We need a mount for a belt-drive motor at the end of a gantry's beam, 40 a year. Its second job is to keep the belt's pull off the motor's shaft.

Datum: the shaft's axis and the motor's front face. The motor is a NEMA 23: four screws M4 on a 47.14 mm square, pilot 38.1 x 1.6, shaft 8 mm, reaching 30 mm forward. It must be free to centre itself on the pulley before its screws are tightened.

The pulley starts 8 mm ahead of the face and brings a ball bearing 15 x 24 x 5, centred 15.5 mm ahead. Inside the pulley there is room up to 19 mm ahead.

The beam's end offers a flat edge in the plane of the motor's face, 29 to 38 mm inboard of the axis, with two M4 threads at 33.5 mm, 11.5 above and below. From 38 mm inboard the beam itself stands in the way, 15 mm above and below the axis and up to 27.5 mm ahead of the face.

The belt pulls inboard with up to 166 N. The motor weighs 0.9 kg.

The bearing has to sit on something fixed that surrounds the shaft, so the plate grows a hollow journal. Its bore is 9 mm, 0.5 clear of the shaft all round. The seat is 14.988 mm, a sliding fit in the bearing, and ends 18 mm ahead. Behind it a 17.5 mm shoulder stops the inner ring.

At the journal's root the belt gives 166 N × 8.5 mm = 1.4 N m, or 3 MPa, so 6061 aluminium is ample.

The plate is 7 mm thick, which leaves 1 mm to the pulley and 7 mm of M4 thread for the motor. The pilot recess is 38.4 mm wide: 0.3 mm of play lets the pulley centre the motor.

The outline is milled from flat bar, motor side first, so that recess and threads share a set-up. The journal is turned last. Inboard the plate reaches 38 mm, flush with the far side of the beam's edge.

The part in build123d (millimetres):

```python
"""Motor plate. The motor's shaft passes through a hollow journal, on which the pulley's own bearing takes the belt's pull."""

from build123d import *

BEAM_L = 810
PULLEY_FACE = 12
PULLEY_FLANGE_T = 1.5
PULLEY_W = PULLEY_FACE + 2 * PULLEY_FLANGE_T
PULLEY_BEARING_W = 5
LEAD_IN = 0.4
MOTOR_X = 443
MOTOR_HOLES = 47.14
MOTOR_PLATE_S, MOTOR_PLATE_T, MOTOR_PLATE_R = 58, 7, 3
PILOT_RECESS_D, PILOT_RECESS = 38.4, 2  # with play: the pulley centres the motor, whose screws are tightened once the belt is taut
JOURNAL_D, JOURNAL_SHOULDER_D, JOURNAL_BORE = 14.988, 17.5, 9  # the middle of 15 g6
MOTOR_PLATE_INNER = BEAM_L / 2 - MOTOR_X  # its edge at the beam's end
END_PLATE_T = 9
PLATE_SCREW_Z = 11.5
BELT_OUT = MOTOR_PLATE_T + 1 + PULLEY_W / 2  # from the motor's face to the belt's plane
JOURNAL_END = BELT_OUT + PULLEY_BEARING_W / 2
CLEAR = {3: 3.4, 4: 4.5, 5: 5.5, 6: 6.6, 8: 8.5}
ON = (Align.CENTER, Align.CENTER, Align.MIN)
SIDES = (-1, 1)


def square_of(x, y):
    return [(i * x, j * y) for i in SIDES for j in SIDES]


MOTOR_SCREWS = square_of(MOTOR_HOLES / 2, MOTOR_HOLES / 2)
PLATE_SCREWS = [(BEAM_L / 2 + END_PLATE_T / 2 - MOTOR_X, s * PLATE_SCREW_Z) for s in SIDES]

with BuildPart() as plate:
    with BuildSketch():
        with Locations(((MOTOR_PLATE_INNER + MOTOR_PLATE_S / 2) / 2, 0)):
            RectangleRounded(MOTOR_PLATE_S / 2 - MOTOR_PLATE_INNER, MOTOR_PLATE_S, MOTOR_PLATE_R)
    extrude(amount=MOTOR_PLATE_T)
    Cylinder(JOURNAL_SHOULDER_D / 2, JOURNAL_END - PULLEY_BEARING_W, align=ON)
    Cylinder(JOURNAL_D / 2, JOURNAL_END, align=ON)
    chamfer(plate.edges().group_by(Axis.Z)[-1], LEAD_IN)
    Cylinder(PILOT_RECESS_D / 2, PILOT_RECESS, align=ON, mode=Mode.SUBTRACT)  # takes the NEMA 23 pilot
    chamfer(plate.faces().sort_by(Axis.Z)[0].inner_wires()[0].edges(), LEAD_IN)
    Hole(JOURNAL_BORE / 2)
    with Locations(*MOTOR_SCREWS):
        Hole(4 / 2)
    with Locations(*PLATE_SCREWS):
        Hole(CLEAR[4] / 2)

result = plate.part
```
